This is the right-hand wheel arm and half gear case of a 3.5 kg cleaning robot, 1,000,000 a year, swinging 24° in dust and hair. Datum is the motor's axis at its mounting face, x rearward, y down, z outboard: a 3 mm pivot pin at (−15, 10) between cheeks at z −23.6 and 1.9; inboard, a 24.4 mm motor with a 6.4 mm boss and two M3 screws on a 17 mm circle; an 8 × 16 × 5 mm bearing at (50, 0); 2 mm gear pins at (7.1, −8.4), (16.5, 2.9) and (31.6, −6.7). Gears there and at the axle reach radii of 8.4, 11.2, 13.8 and 15 mm between z 2.4 and 10.6, under a cover that meets the arm at z 6.4 and is held by three 2.2 mm tapping screws at (16, −19), (1, 13) and (66, −12). The tyre, 70 mm across, 18 mm wide and 1.2 mm from the housing's wall inboard of it, brings 17 N at z −10 and 0.4 N m; a spring pulls rearward with 15 N at (−6, −28), z 2.9.

Motor, gears, bearing and pivot must hold their distances, so one ABS moulding carries them all. It is an open half case, split at z 6.4, with side walls of 1.6 mm and a 1.8 mm floor; every seat draws along one axis.

The pivot barrel is 25.3 mm long and nearly fills the space between the cheeks. The tyre's load at z −10 falls within that length, so it does not tip the arm off its pin. The bore is cored from both ends and is tightest, 3.1 mm, in the middle. Its draft is only 0.1°, on polished core pins. At 3.15 mm and the ribs' 0.6° it would open to 3.4 mm at its ends and let the arm tilt 0.9° on the pin; the spring pulls beyond the barrel's end and would swing the tyre's rear 1.6 mm inboard, into a housing wall 1.2 mm away. As it is, the ends stay under 3.15 mm, the tilt is 0.33°, and the swing stays under 0.6 mm. With 0.1 mm of end play added, that makes up to 0.67 mm, and the tyre can still touch the edge of the bottom cover, which its draft brings to 0.6 mm inboard of the tyre. Before the cover is made, that edge must be cut back by 0.3 mm; a 3.15 mm bore, even at 0.1°, would leave next to no gap there even then.

A 9 mm sleeve surrounds the motor's can with 0.1 to 0.2 mm to spare all round: the two screws carry the motor, and the sleeve catches it if a knock shifts it. The bearing presses in from inside against a shoulder.

The spring hooks into a notched gusset, 3.4 mm thick and centred on the spring's plane, so the pull does not twist it. Just below the notch, 15 × 3.4 = 51 N mm on a 3.4 × 5.2 mm section gives about 3.3 MPa before any stress rise at the notch, low enough for a pull that never stops.

CAD program (CadQuery, mm):

```python
"""Right arm, drawn as the left one with y up, and mirrored at the end so that y points down."""

from math import acos, atan2, cos, degrees, dist, radians, sin, tan
import cadquery as cq

WALL = 1.8
DRAFT = 1
RIB_DRAFT = 0.6
SEAT_DRAFT, LAND = 2, 2.7  # a moulded seat is straight over its land only
LEAD_IN = 0.4
PLAY = 0.2
PRESS, PIN_PRESS = 0.08, 0.02  # interference on the diameter: of bearings and pegs, and of small pins that are shut in at both ends
SMALL, MOTOR_SCREW = 2.2, 3  # ST2.2 and M3
PILOT = {SMALL: 1.7}
CLEAR = {MOTOR_SCREW: 3.4}
SIDES = (1, -1)  # left, right
CASE_SPLIT = 6.4
CASE_WALL = 1.6
TIP_ROOM = 0.5
HEAD_ROOM = 3.1
GEAR_Z = 2.4
GEAR_PIN = 2
GEAR_PIN_Z = 0.5
BEARING_Z = -4
SHIFT = 0.3
STAGES = [(0.5, 12, 32), (0.6, 13, 36), (0.7, 13, 38), (0.8, 13, 36)]  # module, pinion, wheel: 60 to 1
EAR_R = 3.2
CAN_370 = (24.4, 31, 2, 17, 6.4, MOTOR_SCREW)
TYRE_R = 35
ARM_PIVOT = (-65, 25)
WHEEL_MOTOR_Y, CASE_X, SLEEVE_R, SLEEVE_L = -50, 127.5, 13.5, 9
PIVOT_D, BARREL_D, BARREL_L = 3, 7, 23.5
HORN = (-6, 28)
HORN_T = 3.4
SPRING_X = 130.4
HORN_Z = SPRING_X - CASE_X - HORN_T / 2  # the hook centres on the horn's neck, and so keeps the spring off the tyre
WHEEL_EARS = [(16, 19), (1, -13), (66, 12)]


def polar(r, angle, at=(0, 0)):
    return at[0] + r * cos(radians(angle)), at[1] + r * sin(radians(angle))


def moved(points, by):
    return [(x + by[0], y + by[1]) for x, y in points]


def inset(points, by):
    """A clockwise polygon, drawn in all round."""
    corners = []
    for a, b, c in zip([points[-1], *points], points, [*points[1:], points[0]]):
        u = (cq.Vector(*b) - cq.Vector(*a)).normalized()
        v = (cq.Vector(*c) - cq.Vector(*b)).normalized()
        k = by / (1 + u.dot(v))
        corners.append((b[0] + (u.y + v.y) * k, b[1] - (u.x + v.x) * k))
    return corners


def drafted_polygon(points, height, lean):
    """A solid that has this clockwise outline at z = 0 and leans inward toward its top."""
    base = [cq.Vector(x, y, 0) for x, y in points]
    top = [cq.Vector(x, y, height) for x, y in inset(points, height * tan(radians(lean)))]
    outlines = [base, top]
    for k in range(len(base)):
        outlines.append([base[k - 1], base[k], top[k], top[k - 1]])
    faces = [cq.Face.makeFromWires(cq.Wire.makePolygon(o, close=True)) for o in outlines]
    return cq.Workplane(obj=cq.Solid.makeSolid(cq.Shell.makeShell(faces)))


def slot(a, b, r, height, lean=DRAFT):
    """A band round a and b, from z = 0 up."""
    return (
        cq.Workplane("XY")
        .center((a[0] + b[0]) / 2, (a[1] + b[1]) / 2)
        .slot2D(dist(a, b) + 2 * r, 2 * r, heading(a, b))
        .extrude(height, taper=lean)
    )


def turned(points, at=(0, 0)):
    """A section of (radius, z) points, revolved about z."""
    return cq.Workplane("XZ").polyline(points).close().revolve(360, (0, 0), (0, 1)).translate((at[0], at[1], 0))


def disc(r, z0, z1, lean=DRAFT, at=(0, 0)):
    """A round solid of radius r at z0 that leans inward toward z1."""
    return turned([(0, z0), (r, z0), (r - abs(z1 - z0) * tan(radians(lean)), z1), (0, z1)], at)


def post(at, d, z0, z1, lean=0):
    """A round post from z0, d across at its tip z1."""
    return disc(d / 2 + abs(z1 - z0) * tan(radians(lean)), z0, z1, lean, at)


def seat(at, d, z0, z1):
    """A hole going down, with a lead-in at its mouth z0, drafted down to a straight land."""
    drafted = z0 - z1 - LEAD_IN - LAND
    r = d / 2 + drafted * tan(radians(SEAT_DRAFT if d > 7 else RIB_DRAFT))
    return turned([(0, z0), (r + LEAD_IN, z0), (r, z0 - LEAD_IN), (d / 2, z1 + LAND), (d / 2, z1), (0, z1)], at)


def tip_r(module, count, shift):
    return module * (count / 2 + 1 + shift)


def centres(stage):
    return stage[0] * (stage[1] + stage[2]) / 2


def heading(a, b):
    return degrees(atan2(b[1] - a[1], b[0] - a[0]))


def apex(a, to_a, b, to_b, side):
    """The point at these distances from a and b, on the left (1) or right (-1) of the line between them."""
    d = dist(a, b)
    return polar(to_a, heading(a, b) + side * degrees(acos((to_a ** 2 + d ** 2 - to_b ** 2) / (2 * to_a * d))), a)


def arm_point(y, z):
    return y - WHEEL_MOTOR_Y, z - TYRE_R


# The gear train: x runs from the motor to the axle.
motor, axle = (0, 0), (-WHEEL_MOTOR_Y, 0)
first, third = polar(centres(STAGES[0]), 50), polar(centres(STAGES[3]), 160, axle)
second = apex(first, centres(STAGES[1]), third, centres(STAGES[2]), -1)
pins = [first, second, third]
screws = [polar(s * CAN_370[3] / 2, 140) for s in SIDES]
rooms = [
    (motor, 7),
    *[(p, HEAD_ROOM) for p in screws],
    *[(p, tip_r(m, z, -SHIFT) + TIP_ROOM) for p, (m, _, z) in zip([*pins, axle], STAGES)],
]


def case_half(arm):
    """One half of a gear case, from the split to its outer face, with a blind seat for each gear pin."""
    for p, r in rooms:
        arm = arm.union(disc(r + CASE_WALL, 0, CASE_SPLIT, at=p))
    for p in WHEEL_EARS:
        nearest = min(rooms, key=lambda room: dist(room[0], p) - room[1])[0]
        arm = arm.union(slot(p, nearest, EAR_R, CASE_SPLIT))
    for p, r in rooms:
        arm = arm.cut(disc(r, CASE_SPLIT, WALL, at=p))
    for p in pins:
        arm = arm.union(post(p, 4.4, WALL, GEAR_Z - PLAY))
    for p in pins:
        arm = arm.cut(post(p, GEAR_PIN - PIN_PRESS, GEAR_PIN_Z, CASE_SPLIT))
    return arm


def motor_seat(arm):
    *_, boss, thread = CAN_370
    arm = arm.cut(post(motor, boss + PLAY, 0, WALL))
    for p in screws:
        arm = arm.cut(post(p, CLEAR[thread], 0, WALL))
    return arm


def bearing_boss(arm, at, outside, bore):
    """The bearing goes in from inside, onto a shoulder; the gear behind it shuts it in."""
    return (
        arm.union(post(at, outside + 3.1, 0, -5, DRAFT))
        .cut(seat(at, outside - PRESS, WALL, BEARING_Z))
        .cut(post(at, bore, -5, BEARING_Z))
    )


def make_left_arm():
    pivot = arm_point(*ARM_PIVOT)
    arm = disc(SLEEVE_R, 0, WALL, 0).union(slot(pivot, (0, 0), BARREL_D / 2 + 0.3, WALL, 0))

    horn = moved([(-6, -23), (-3.4, -1.5), (-1.2, -0.8), (-1.2, 0.8), (-3.4, 1.6), (-3.4, 3.6), (1.6, 3.6), (1.6, -3.4), (11, -13), (6, -23)], HORN)
    arm = arm.union(drafted_polygon(horn, HORN_Z + HORN_T, RIB_DRAFT))
    arm = arm.cut(cq.Workplane("XY").center(*HORN).rect(20, 16).extrude(HORN_Z, taper=DRAFT))

    arm = case_half(arm)
    for p in WHEEL_EARS:
        arm = arm.cut(seat(p, PILOT[SMALL], CASE_SPLIT, 0.8))

    arm = arm.union(disc(SLEEVE_R, 0, -SLEEVE_L))
    arm = arm.union(disc(BARREL_D / 2, 0, -BARREL_L, RIB_DRAFT, pivot))
    rib = slot(pivot, polar(SLEEVE_R, heading((0, 0), pivot)), 1, SLEEVE_L - 1, RIB_DRAFT)
    arm = arm.union(rib.mirror("XY"))
    arm = arm.cut(post(motor, CAN_370[0] + PLAY, -SLEEVE_L, 0, RIB_DRAFT))
    for end in (WALL, -BARREL_L):
        arm = arm.cut(post(pivot, PIVOT_D + 0.1, end, (WALL - BARREL_L) / 2, 0.1))  # nearly straight, on polished core pins, to keep the tyre off the housing

    arm = bearing_boss(arm, axle, 16, 13)
    return motor_seat(arm)


result = make_left_arm().mirror("XZ")
```
